- Joins the rotating bell of a propeller motor to its bearings and carries the propeller.
- Datum: the motor's mounting face, heights in mm.
- Bearings with 4 mm bore at 2.5 to 6.5 and 10.5 to 14.5. Their inner rings are 5.6 across; nothing rotating may touch the shields outside them.
- The bell's hub has a 5 mm bore from 15.5 to 18.2 and must stay fixed to the shaft.
- Above it: a propeller hub 7 high with 5.05 bore, then an M5 lock nut 5.8 high.
- From below, an M3 × 4 screw retains everything through an O-ring (4 × 1, squeezed to 0.8) and a washer 0.3 thick that preload the bearings.
- The bell has to lift off for bearing changes.
- 16 N axial thrust at 30,000 rpm; every gram counts.
- Quantity: 8,000 a year.

Steel would do, but the titanium alloy Ti-6Al-4V, grade 5, saves about 1.5 g per shaft: some 440 mm³ weighs 2.0 g instead of 3.5 g. The parts list says grade 2, which is commercially pure titanium with a third of the yield strength; it must be changed to grade 5 before any shafts are made. The shaft is turned and its fits are ground.

The journal is 3.99, so it slides in both inner rings. That lets the O-ring preload them and the bell come off. A step 5.4 across meets the upper ring inside its 5.6 edge, then widens to a 6.5 collar under the bell.

The bell's seat is 5.03, a 0.03 press. Above it the shaft is 5 mm for the propeller and the M5 thread. It ends at 32.3, which is 1.3 beyond the nut.

The lower end is tapped M3, 5 deep. That is the smallest section, with 5.4 mm² left; thrust stresses it to 3 MPa. A 2.5 hole, 8 deep, lightens the top. It reaches 0.9 below the nut, so the most stressed section is the M5 thread there, with 9.3 mm² left: a nut tightened to 2 N m pulls with about 2 kN, which makes 215 MPa, or some 250 MPa with the twist of tightening. Ti-6Al-4V yields at about 830 MPa; grade 2, at 275 MPa, would have almost nothing in hand.

The part in CadQuery (millimetres):

```python
"""Motor shaft."""

import cadquery as cq

BEARING_BORE = 4
BEARING_W = 4
BEARING_RACE = 5.6
BEARING_ZS = (2.5, 10.5)
BELL_CEILING = 15.5
SEAT_Z = 18.2
SHAFT_Z = 1.4
SHAFT_TOP = 32.3
SHAFT_D = 5
SHAFT_PRESS = 0.03
COLLAR_D = 6.5
COLLAR_T = 0.6
SHAFT_HOLLOW = (2.5, 8)
SHAFT_TAP = 5
JOURNAL_D = BEARING_BORE - 0.01  # ground to slide in the bearings, so that the O-ring can preload them and the bell lifts off


def shaft_outside():
    """From the lower end: journal, step for the inner ring, collar, press seat, propeller seat, M5 thread."""
    r, top, seat = JOURNAL_D / 2, BEARING_ZS[1] + BEARING_W, (SHAFT_D + SHAFT_PRESS) / 2
    return [(r - 0.15, SHAFT_Z), (r, SHAFT_Z + 0.15), (r, top), (BEARING_RACE / 2 - 0.1, top), (COLLAR_D / 2, BELL_CEILING - COLLAR_T), (COLLAR_D / 2, BELL_CEILING),
            (seat, BELL_CEILING), (seat, SEAT_Z - 0.3), (SHAFT_D / 2, SEAT_Z), (SHAFT_D / 2, SHAFT_TOP - 0.6), (SHAFT_D / 2 - 0.6, SHAFT_TOP)]


d, deep = SHAFT_HOLLOW
shaft = (
    cq.Workplane("XZ")
    .polyline(shaft_outside() + [(d / 2, SHAFT_TOP), (d / 2, SHAFT_TOP - deep), (0, SHAFT_TOP - deep), (0, SHAFT_Z + SHAFT_TAP + 1.5),
                                 (1.25, SHAFT_Z + SHAFT_TAP + 1.5), (1.25, SHAFT_Z + SHAFT_TAP), (1.5, SHAFT_Z + SHAFT_TAP), (1.5, SHAFT_Z)])
    .close()
    .revolve(360, (0, 0, 0), (0, 1, 0))
)

result = shaft
```
